An attendant steadies or pushes a power chair by this, and may pull with 400 N in any direction. 200 a year; outdoors, bare hands and gloves.

It mounts on the backrest's flat rear plate with four M4 screws that come through from the front. They sit 152 mm either side of the middle, in two rows 260 mm apart. Take the plate's rear face and the lower row as zero.

A storage case hangs behind the backrest. It starts 30 mm behind the plate, is 328 mm wide, so it covers the screws, and its top is 335 mm up. Its lid must still open. A hand has to fit round the grip above the case, across the full width of the backrest, and stay clear of the rider's head.

One bent tube gives both uprights and the grip, with no weld. I take 22 × 2 mm steel: it fills the hand, and in the 30 mm gap between plate and case it leaves 8 mm.

The uprights run straight past both rows of screws. Level with the top of the case they bend back by 70 degrees, and the crossbar ends up 129 mm behind the plate and 389 mm up. That leaves about 40 mm for the fingers over the case. All four bends have the same 44 mm radius, twice the tube's diameter, so one bending tool does them all.

A 400 N pull in the worst direction, with one hand at the end of the bar, puts nearly all of it on one upright, 175 mm from the upper screw: at most 70 N m. At the screw's hole that is about 160 MPa, against 235 MPa for the steel.

The front wall has four 6 mm holes for blind M4 rivet nuts, since nobody can reach inside the tube. Powder coat keeps rust off the outside. It hardly reaches the bore, so a ribbed plastic plug closes each lower end against the wet.

The part in FreeCAD (millimetres):

```python
"""Handle.

X runs to the rear, Y up and Z to the rider's left, from the middle. The plate's rear face is at X = 436, and the lower row of screws at Y = 240.
"""

import math
import FreeCAD as App
import Part
from FreeCAD import Vector

BACK_S = 436
HANDLE_X, HANDLE_D, HANDLE_T, HANDLE_BEND, HANDLE_REACH, HANDLE_R = 152, 22, (218, 586), 70, 126, 44


def polar(r, angle, about=(0, 0)):
    return about[0] + r * math.cos(math.radians(angle)), about[1] + r * math.sin(math.radians(angle))


def level(points, z):
    return [Vector(x, y, z) for x, y in points]


def fillet_polyline(points, radius):
    edges, start = [], points[0]
    for before, corner, after in zip(points, points[1:], points[2:]):
        u = (before - corner).normalize()
        v = (after - corner).normalize()
        half = u.getAngle(v) / 2
        setback = radius / math.tan(half)
        first, last = corner + u * setback, corner + v * setback
        middle = corner + (u + v).normalize() * (radius / math.sin(half) - radius)
        edges.append(Part.LineSegment(start, first).toShape())
        edges.append(Part.Arc(first, middle, last).toShape())
        start = last
    edges.append(Part.LineSegment(start, points[-1]).toShape())
    return Part.Wire(edges)


HANDLE_SCREWS, RIVET_NUT = (240, 500), (4, 6, 11)


def handle_corners():
    s, (foot, top) = BACK_S + HANDLE_D / 2, HANDLE_T
    side = [(s, foot), (s, top), polar(HANDLE_REACH, 90 - HANDLE_BEND, (s, top))]
    return level(side, HANDLE_X) + level(side[::-1], -HANDLE_X)


def make_handle():
    corners = handle_corners()
    path = fillet_polyline(corners, HANDLE_R)
    outer, inner = [
        path.makePipeShell([Part.Wire(Part.makeCircle(d / 2, corners[0], Vector(0, 1, 0)))], True, False)
        for d in (HANDLE_D, HANDLE_D - 4)
    ]
    holes = [
        Part.makeCylinder(RIVET_NUT[1] / 2, 4, Vector(BACK_S, t, k * HANDLE_X), Vector(1, 0, 0))
        for k in (-1, 1) for t in HANDLE_SCREWS
    ]
    return outer.cut(inner).cut(holes)


result = make_handle()
Part.show(result)
```
